We need a dark window that hides the status lamp in the tail of a pocket quadcopter and lets its light out. It must sit flush in the white top shell.

Datum: x rearward from the aircraft's centre, z up from the floor.

- The shell's slot is 4.84 mm wide. Its front end is a half circle that starts at x 60.88. Its rear end, at x 65.92, follows the body's round end, centred on x 34.
- The shell is 1.2 mm thick. Its skin falls from about z 29.5 at the slot's front to about z 26.3 at its rear.
- Below lies a lamp board, top face at z 24.9, ending at x 61. The shell's lower edge is at z 24.

The window must not be pushed out or in by a finger, and nothing may show outside but the window. 100,000 a year.

A flush face with nothing showing means the window has to be held from inside. It is moulded in dark PC, which passes the lamp's light and hides the board.

The visible part is 4.6 mm wide and runs from x 61 to 65.8, which leaves 0.12 mm all round in the slot. Its top is cut to the shell's own skin, so the sloping tail runs on without a step.

Inside, a flange reaches 0.9 mm past the window at the sides and front. It is 1.24 mm deep and lies 0.06 mm under the shell's inner face, which is the room for adhesive. A push from outside loads the bond, and a push from inside seats the flange. At the rear the flange stops at x 64.9, because the shell curves down there and leaves no flat room. The underside follows the shell as well, so the thickness varies little along the window, and it stands clear of the lamp board.

The part in CadQuery (millimetres):

```python
"""Lamp window."""

import math
import cadquery as cq

LENGTH, WIDTH, HEIGHT = 135, 67, 36.8
END_R = WIDTH / 2
END_X = LENGTH / 2 - END_R
WALL = 1.2
DRAFT = 1
DECK_Z = 20.8
SEAM_Z = 24
CROWN = [(0, 32.8), (8.5, 32.5), (15, 31.7), (23.5, 29.6), (30, 27.2), (32.5, 25.8), (33.4, 24.7), (END_R, SEAM_Z)]
PLATEAU = (-30, 22.3, 16, 17)  # centre of its round front, half width, where it starts to flare, radius of the flare
HUMP = (8.3, 14.3, 11, 54)
PLATEAU_RISE, HUMP_RISE, HUMP_GROWTH, TERRACE_W = 1.5, 1.4, 1.1, 2.6
TAIL_DROP = 3.4
INLAY_MARGIN = 1.7
LAMP_X, LAMP_W = 61, 4.6


def polar(r, angle):
    return cq.Vector(r * math.cos(math.radians(angle)), r * math.sin(math.radians(angle)))


def ease(t):
    t = min(max(t + 0.5, 0), 1)
    return t * t * (3 - 2 * t)


def within(x, y, front, half, flare_x, flare_r):
    """How far a point lies inside a terrace's outline: a round front, straight sides, and arcs that flare out behind."""
    if x < flare_x:
        return half - math.hypot(min(x - front, 0), y)
    return math.hypot(x - flare_x, abs(y) - half - flare_r) - flare_r


def terraces(x, y, inset):
    plateau = PLATEAU_RISE * ease((within(x, y, *PLATEAU) - inset) / (TERRACE_W + 1.5 * ease((-x - 42) / 20)))
    hump = (HUMP_RISE + HUMP_GROWTH * ease((x - 16) / 28)) * ease((within(x, y, *HUMP) - inset) / (TERRACE_W + 4.5 * ease((x - 36) / 32)))
    return plateau + hump - TAIL_DROP * ease((x - 56) / 36)


def dome(wall=0.0, step=1.0):
    """The solid under the top shell's skin, or under its inside if a wall is given: sections lofted along the body."""
    skirt = polar(1, 2 * DRAFT - 90)
    crown, count = cq.Edge.makeSpline([cq.Vector(*p) for p in CROWN], tangents=[cq.Vector(1, 0), skirt]), 200
    line = []
    for k in range(count + 1):
        tangent = crown.tangentAt(k / count)
        line.append(crown.positionAt(k / count) + cq.Vector(tangent.y, -tangent.x) * wall)
    girth = crown.Length()

    def point(along, across):
        spine = min(max(along, -END_X), END_X)
        run = math.hypot(along - spine, across)
        k, share = divmod(min(run / girth * count, count - 1e-9), 1)
        at = line[int(k)] + (line[int(k) + 1] - line[int(k)]) * share + skirt * max(run - girth, 0)
        x, y = spine + (along - spine) * at.x / (run or 1), across * at.x / (run or 1)
        return cq.Vector(x, y, at.y + terraces(x, y, 0.4 * wall) * math.sin(math.pi / 2 * min(max((girth - run - 2) / 10, 0), 1)) ** 2)

    reach = girth + 1.5
    rows, columns = round((END_X + reach) / step), round(reach / step)
    sections = [[point((END_X + reach) * i / rows, reach * j / columns) for j in range(-columns, columns + 1)] for i in range(-rows, rows + 1)]
    wires = [cq.Wire.assembleEdges([cq.Edge.makeSpline(s, parameters=[float(k) for k in range(len(s))])]) for s in sections]
    skin = cq.Solid.makeLoft(wires).Faces()[0]
    z0 = SEAM_Z - wall / 2
    block = cq.Solid.makeBox(200, 100, HEIGHT + 10 - z0, cq.Vector(-100, 0, z0))
    half = min(block.split(skin).Solids(), key=lambda s: s.Volume())
    return cq.Workplane(obj=half).mirror("XZ", union=True)


def lamp_prism(grow=0.0, margin=INLAY_MARGIN):
    height = HEIGHT - DECK_Z + 1
    plan = cq.Workplane("XY", origin=(0, 0, DECK_Z)).slot2D(LENGTH - 2 * margin, WIDTH - 2 * margin).extrude(height)
    return (
        cq.Workplane("XY", origin=(LAMP_X + 10, 0, DECK_Z))
        .slot2D(20 + 2 * grow, LAMP_W + 2 * grow)
        .extrude(height)
        .intersect(plan)
    )


flange_margin = 2.6
shell_room = dome(WALL, 1.4)

flange = lamp_prism(0.9, flange_margin).intersect(shell_room.translate((0, 0, -0.06)))
piece = (
    lamp_prism()
    .intersect(dome())
    .union(flange)
    .cut(shell_room.translate((0, 0, -1.3)))
)

result = piece
```
